Please design the lower cover of a micro servo, which closes over its board and lets the lead out. Millimetres; z from the servo's base, x from its centre.

It meets the case at z 6.5, 23.2 x 12.2, and must pass a 23.5 x 12.5 opening with the lead folded down its end. The lead is three 1.2 wires side by side, leaving toward -x at z 5.1 in a rubber grommet with a neck 4.8 wide, 3.2 high and 1.16 long. The case closes down on the grommet.

Case posts 1.3 wide hang at x -7.4 and -4.2, outer faces at y ±4.97. The pair at -7.4 ends on the board's top at z 3.4; the pair at -4.2 passes through notches in the board's edges, down to z 1.5. The motor, 10 across and 8 over flats, ends at z 4.1, x 5.76. The board spans x -8.2 to 7.6, 9.5 wide, underside z 2.6, with pins to z 2.1.

Four 1.2 screws at x ±10, y ±4.45 have heads 1.8 x 0.6. It must survive drops; 100,000 a year.

This piece carries little more than screw clamping and knocks, so it is moulded in ABS with a 1.1 mm floor.

The lead sets the end wall. Centred in the opening, the case has 0.15 mm of gap, and the wire is 1.2 mm thick, so the wall is set in by 1.05 mm over a groove 5.8 mm wide. The grommet's notch is open at the rim and 2.8 mm high. The 3.2 mm neck is therefore squeezed onto the lead when the case closes. Its sides flare by 4° so that the grommet drops in.

Bevels along the rim lead the case's posts in. The motor's end gets nearly 0.2 mm of room all round. Four small ledges stop 0.2 mm under the board: they don't touch it in use, but catch it in a fall. Counterbores 2.0 mm wide and 0.8 mm deep sink the screw heads below the base. The gate lies in a dimple under the floor.

CAD program (build123d, mm):

```python
"""Bottom cover."""

from math import radians, tan
from build123d import *

BODY_L, BODY_W, CORNER_R = 23.0, 12.0, 0.45
LOWER_SEAM = 6.5
UPPER_SEAM = 17.2
WALL, DRAFT, EDGE_R, SEAM_BREAK = 1.1, 0.55, 0.2, 0.1
SEAM_GROWTH = round((UPPER_SEAM - LOWER_SEAM) * tan(radians(DRAFT)), 2)  # a side, down to the lower seam
GATE_D = 0.7
DIMPLE_D = 1.2
DIMPLE_DEPTH = 0.12
OUTPUT_X = -5.5
TRAIN_CENTRES, MOTOR_CENTRES = 5.7, 5.56
PIN_X = OUTPUT_X + TRAIN_CENTRES
MOTOR_X = PIN_X + MOTOR_CENTRES
SCREW_X = 10.0
SCREW_Y = 4.45
SCREW_SEAT = 0.8
SCREW_CLEAR_D = 1.3
COUNTERBORE_D = 2.0
BOSS_R = 1.65
RIB_W = 1.3
RIB_DRAFT = 1
SHOULDER_POST_X = -7.4
PILOT_POST_X = -4.2
LEDGE_W, LEDGE_XS, LEDGE_GAP, MOTOR_RELIEF = 1.3, (-6.7, 2.5), 0.2, 0.2
LEAD_IN, LEAD_IN_L, ROOM_CORNER_R, ROOM_FLOOR_R = 0.2, 0.3, 0.5, 0.3
GROOVE_W, GROOVE_DEPTH, GROOVE_R = 5.8, 1.05, 0.3
GROOVE_X = -BODY_L / 2 - SEAM_GROWTH + GROOVE_DEPTH
MOTOR_D = 10.0
MOTOR_FLATS = 8.0
BOARD_T = 0.8
BOARD_Z = 2.6
BOARD_TOP = BOARD_Z + BOARD_T
LEAD_Z = 5.1
GROMMET_W = 4.8
NOTCH_DRAFT = 4
GROMMET_X = GROOVE_X + WALL / 2
SCREW_SPOTS = [(i * SCREW_X, j * SCREW_Y) for i in (-1, 1) for j in (-1, 1)]
UP = (Align.CENTER, Align.CENTER, Align.MIN)


def level(z):
    return Plane.XY.offset(z)


def standing(outline, z, height, taper=DRAFT, end_r=0.0):
    """A drafted prism that narrows upward from height z, its far end rounded."""
    with BuildPart() as prism:
        with BuildSketch(level(z)):
            add(outline)
        extrude(amount=height)
        if taper:
            draft(prism.faces().filter_by(Plane.XY, reverse=True), level(z), taper)
        if end_r:
            fillet(prism.edges().group_by(Axis.Z)[-1], end_r)
    return prism.part


def hanging(outline, z, depth, taper=DRAFT, end_r=0.0):
    """The same, narrowing downward."""
    with BuildPart() as prism:
        add(standing(outline, 0, depth, taper, end_r))
        mirror(about=level(z / 2), mode=Mode.REPLACE)
    return prism.part


def case_outline(grow=0.0, length=BODY_L):
    with BuildSketch() as outline:
        RectangleRounded(length + 2 * grow, BODY_W + 2 * grow, CORNER_R + grow)
    return outline.sketch


def room_outline(boss_r, grow=0.0, start_x=-BODY_L, end_x=BODY_L):
    """The inside of a case piece, round the screw bosses, from start_x to end_x."""
    with BuildSketch() as room:
        Rectangle(BODY_L - 2 * WALL + 2 * grow, BODY_W - 2 * WALL + 2 * grow)
        with Locations(*SCREW_SPOTS):
            Circle(boss_r, mode=Mode.SUBTRACT)
        with Locations((start_x, 0)):
            Rectangle(BODY_L, BODY_W, align=(Align.MAX, Align.CENTER), mode=Mode.SUBTRACT)
        with Locations((end_x, 0)):
            Rectangle(BODY_L, BODY_W, align=(Align.MIN, Align.CENTER), mode=Mode.SUBTRACT)
        fillet(room.vertices(), ROOM_CORNER_R)
    return room.sketch


def motor_outline(grow=0.0):
    with BuildSketch() as outline:
        Circle(MOTOR_D / 2 + grow)
        Rectangle(MOTOR_FLATS + 2 * grow, 2 * MOTOR_D, mode=Mode.INTERSECT)
    return outline.sketch


def grooved_outline():
    """The bottom cover's rim, set in at the lead's end."""
    with BuildSketch() as outline:
        add(case_outline(SEAM_GROWTH))
        with Locations((GROOVE_X, 0)):
            Rectangle(BODY_L, GROOVE_W, align=(Align.MAX, Align.CENTER), mode=Mode.SUBTRACT)
        fillet([v for v in outline.vertices() if abs(v.Y) < GROOVE_W / 2 + GROOVE_R], GROOVE_R)
    return outline.sketch


def notch_outline(squeeze=0.0):
    """The lead's notch across the case, centred on the lead; squeeze adds to it above and below."""
    half = LOWER_SEAM - LEAD_Z + squeeze
    flare = half * tan(radians(NOTCH_DRAFT))
    w = GROMMET_W / 2
    with BuildSketch() as outline:
        Polygon((-w + flare, -half), (w - flare, -half), (w + flare, half), (-w - flare, half), align=None)
    return outline.sketch


inner_y = BODY_W / 2 - WALL
with BuildPart() as cover:
    # The lead folds down into the groove while the servo passes through its opening
    add(hanging(grooved_outline(), LOWER_SEAM, LOWER_SEAM, end_r=EDGE_R))
    chamfer(cover.edges().group_by(Axis.Z)[-1], SEAM_BREAK)
    add(hanging(room_outline(BOSS_R, SEAM_GROWTH, start_x=GROOVE_X + WALL), LOWER_SEAM, LOWER_SEAM - WALL, end_r=ROOM_FLOOR_R), mode=Mode.SUBTRACT)
    # Lead-in along the rim for the middle case's posts
    with BuildSketch(Plane.YZ.offset(SHOULDER_POST_X - RIB_W / 2 - LEAD_IN)):
        with Locations((0, LOWER_SEAM)):
            Trapezoid(2 * (inner_y + SEAM_GROWTH + LEAD_IN_L), 2 * LEAD_IN_L, 45, rotation=180, align=(Align.CENTER, Align.MIN))
    extrude(amount=PILOT_POST_X - SHOULDER_POST_X + RIB_W + 2 * LEAD_IN, mode=Mode.SUBTRACT)
    # Room all round the motor's end
    with Locations((MOTOR_X, 0)):
        add(hanging(motor_outline(MOTOR_RELIEF), LOWER_SEAM, LOWER_SEAM - BOARD_TOP), mode=Mode.SUBTRACT)
    # Ledges just under the board's edges, which catch it in a fall
    with BuildSketch(level(WALL)):
        with Locations(*[(x, j * inner_y) for x in LEDGE_XS for j in (-1, 1)]):
            Rectangle(WALL, LEDGE_W)
    extrude(amount=BOARD_Z - LEDGE_GAP - WALL, taper=RIB_DRAFT)
    # Notch for the grommet
    with BuildSketch(Plane.YZ.offset(GROMMET_X)):
        with Locations((0, LEAD_Z)):
            add(notch_outline())
    extrude(amount=WALL, both=True, mode=Mode.SUBTRACT)
    # Gate dimple under the floor
    Cone(DIMPLE_D / 2, DIMPLE_D / 2 - 0.05, DIMPLE_DEPTH, align=UP, mode=Mode.SUBTRACT)
    Cylinder(GATE_D / 2, DIMPLE_DEPTH, align=UP)
    # Counterbored holes for the case screws
    with Locations(*SCREW_SPOTS):
        Cylinder(SCREW_CLEAR_D / 2, LOWER_SEAM, align=UP, mode=Mode.SUBTRACT)
        Cylinder(COUNTERBORE_D / 2, SCREW_SEAT, align=UP, mode=Mode.SUBTRACT)

result = cover.part
```
